Under its strap, a quadcopter's battery slides on bare carbon. We want a grip surface between the two, 1,000 a year.

Datum: frame centre on the roof plate's top face, nose towards −y.

- The pack lies crosswise about y = 16 and presses down with up to 22 N.
- Strap slots, each 20.5 mm wide in x and 3 mm in y, with a 0.5 mm chamfer round the rim, are centred on x = 0 at y = −6, 0, 32 and 38. All must stay open.
- Flush screw heads, in 6.3 mm countersinks, lie at (±21, 30) and must stay reachable.
- The plate's edge is at x = ±20 beside the pack.

The surface gets wet and muddy, and packs are changed many times a day.

Rubber gives the grip, and chloroprene stands water and weather. The sheet is 3 mm thick. It is self-adhesive, so nothing has to pass through the plate.

A flat shape like this is cut in one stroke with a steel-rule die, holes included.

The main field lies between the strap slots at y = 0 and y = 32. From it two legs run forward and two run back, outside the ends of the slots, to steady the pack over a longer base: 46.6 mm in all. The pad keeps at least 1.4 mm from every slot's wall and 0.9 mm from its chamfered rim, so the strap does not drag on its edge. The rear corners are cut back from the countersunk screws.

One large window and two small eyes take out rubber in the middle of the field and save mass.

The part in CadQuery (millimetres):

```python
"""Battery pad."""

import math

import cadquery as cq

PAD_T = 3
PAD_SIDE = [(11.7, 2.9, 2.5), (12.1, -11.2, 2), (18, -11.2, 2), (18, 17.5, 12), (19.8, 25.2, 1), (16, 28.2, 3), (15.8, 35.4, 1.2), (12.3, 35.4, 1.2), (11.8, 28.9, 1.8)]
PAD_WINDOW = [(8.8, 6.7, 2.5), (8.8, 18, 6), (5.2, 25.2, 2.5)]
PAD_EYE = [(14.7, 15.5, 1.4), (14.7, 25.4, 2), (9, 25.4, 1.7)]


def both_sides(side):
    """A whole outline from its +x half; points on the centre line stand once."""
    return [*side, *((-x, y, r) for x, y, r in reversed(side) if x)]


def profile(corners, plane="XY"):
    """The sketch through corners (x, y, radius)."""
    sketch = cq.Workplane(plane)
    points = [cq.Vector(x, y, 0) for x, y, _ in corners]
    for i, (x, y, r) in enumerate(corners):
        corner = points[i]
        back = (points[i - 1] - corner).normalized()
        ahead = (points[(i + 1) % len(points)] - corner).normalized()
        half = back.getAngle(ahead) / 2
        setback = r / math.tan(half)
        start = corner + back * setback
        middle = corner + (back + ahead).normalized() * (r / math.sin(half) - r)
        end = corner + ahead * setback
        if i == 0:
            sketch = sketch.moveTo(start.x, start.y)
        else:
            sketch = sketch.lineTo(start.x, start.y)
        sketch = sketch.threePointArc((middle.x, middle.y), (end.x, end.y))
    return sketch.close()


pad = profile(both_sides(PAD_SIDE)).extrude(PAD_T)
for opening in (both_sides(PAD_WINDOW), PAD_EYE, [(-x, y, r) for x, y, r in PAD_EYE]):
    pad = pad.cut(profile(opening).extrude(PAD_T))

result = pad
```
